This part carries a bandsaw's upper wheel and slides up and down to tension the band.

Datum: on the wheel's axis, midway between two upright guide rods; y runs back.

- The rods are 19.94 mm steel, at x ±45, y 0. Travel is 22 mm down and 8 mm up.
- The wheel's fixed shaft has a shank of 25.03 mm along y. It must not turn or come out.
- The band pulls the wheel down with up to 5.5 kN, 44 mm in front of the rods.
- A coil spring, 40 mm outside, pushes up from below at x 0, y 0, and must stay centred.
- A scale plate is screwed to the left end with two M4 screws at y 15, z -25 and 5.
- Room: x ±95, y -23 to 25, z -57 to 68.
- Wood dust, occasional grease. 400 a year.

The band pulls 44 mm in front of the rods, so the bracket tries to tip and jam. Long bores prevent that: at 76 mm they are 1.7 times the overhang.

The material is cast iron, which slides on steel rods without bushes. The shape is a plain block, 130 x 44 x 76 mm, so it is sawn from bar and milled, with no pattern to make. The rod bores are reamed to 20 mm, 0.06 mm over the rods, and have 10 mm of iron outside them.

The shaft's bore is reamed to 25 mm, so the shank is a 0.03 mm press fit. An M10 thread from the top takes a set screw that bears on the shank as a second lock.

Underneath, a pocket 40.6 mm across and 4 mm deep centres the spring. It leaves 23.5 mm of iron below the shaft's bore. The scale's M4 threads go 12 mm into the left end.

CAD program (OpenSCAD, mm):

```openscad
/*
Wheel bracket.
*/

$fn = 96;

ROD_X = 45;
ROD_D = 20;
BRACKET = [130, 44, 76];
BRACKET_FOOT = -40;
SPRING_POCKET = 4;
SHANK_D = 25;
SPRING_D = 40;
SCALE_HOLES = [for (z = [-25, 5]) [-BRACKET[0] / 2, 15, z]];

top = BRACKET_FOOT + BRACKET[2];
eps = 0.01;

module rods() {
    for (x = [-ROD_X, ROD_X])
        translate([x, 0, BRACKET_FOOT - eps])
            cylinder(d = ROD_D, h = BRACKET[2] + 2 * eps);
}

module shank() {
    rotate([90, 0, 0])
        cylinder(d = SHANK_D, h = BRACKET[1] + 2 * eps, center = true);
}

module spring_pocket() {
    translate([0, 0, BRACKET_FOOT - eps])
        cylinder(d = SPRING_D + 0.6, h = SPRING_POCKET + eps);
}

module top_hole() {
    cylinder(d = 10, h = top + eps);
}

module scale_holes() {
    for (p = SCALE_HOLES)
        translate(p - [eps, 0, 0])
            rotate([0, 90, 0])
                cylinder(d = 4, h = 12 + eps);
}

difference() {
    translate([-BRACKET[0] / 2, -BRACKET[1] / 2, BRACKET_FOOT])
        cube(BRACKET);
    rods();
    shank();
    spring_pocket();
    top_hole();
    scale_holes();
}
```
